A weld bar weighing about 30 kg hangs beside the upright of a moving arm, and this part ties the two together at one of two heights. The upright is steel tube with a 3 mm wall and a face 100 mm wide, which is flat over 90 mm between its rounded corners. The bar has two 3 mm side plates, 70 mm apart inside, each with two 9 mm holes on a line 15 mm from the upright's face, one 50 mm above the other. Around these holes, over a height of 84 mm, the plates reach to 4 mm from the upright. The bar's back is 60 mm from the upright, which limits the depth. Each weld pushes the bar toward the upright with 0.9 kN at this point. The bar must come off for service. Make 100 a year.

The side plates need a solid body between them that accepts screws from both sides. A block of S235 flat bar, 30 x 70 x 160 mm, does this without a bracket. Its 70 mm width fills the space between the plates, and its 30 mm depth puts the hole line in its middle and leaves 30 mm to the bar's back.

I saw it to length and drill and tap two M8 holes, 20 mm deep, in each side. An M8 x 16 screw through a 3 mm plate then has 13 mm of thread. The four screws share 0.9 kN at about 0.23 kN each, and the bar comes off without touching a weld.

The block is welded to the upright, with 10 mm of the tube's flat free on each side for the seam. The seam's legs are 3 mm, like the tube's wall, and so stay 1 mm clear of the plates' edges. Its 160 mm length gives long welds. The screws sit in its lower part. It is painted with the arm.

CAD program (CadQuery, mm):

```python
"""Bar lug. The origin is the block's middle: the upright's face is on x = 15, the side plates lie on y = -35 and y = 35, and z is up."""

import cadquery as cq

LUG = (30, 70, 160)
LUG_SCREWS = (-55, -5)


def both(half):
    return -half, half


lug = cq.Workplane("XY").box(*LUG)
for y in both(LUG[1] / 2):
    holes = (
        cq.Workplane("XZ", origin=(0, y, 0))
        .pushPoints([(0, z) for z in LUG_SCREWS])
        .circle(8 / 2)
        .extrude(40 / 2, both=True)
    )
    lug = lug.cut(holes)

result = lug
```
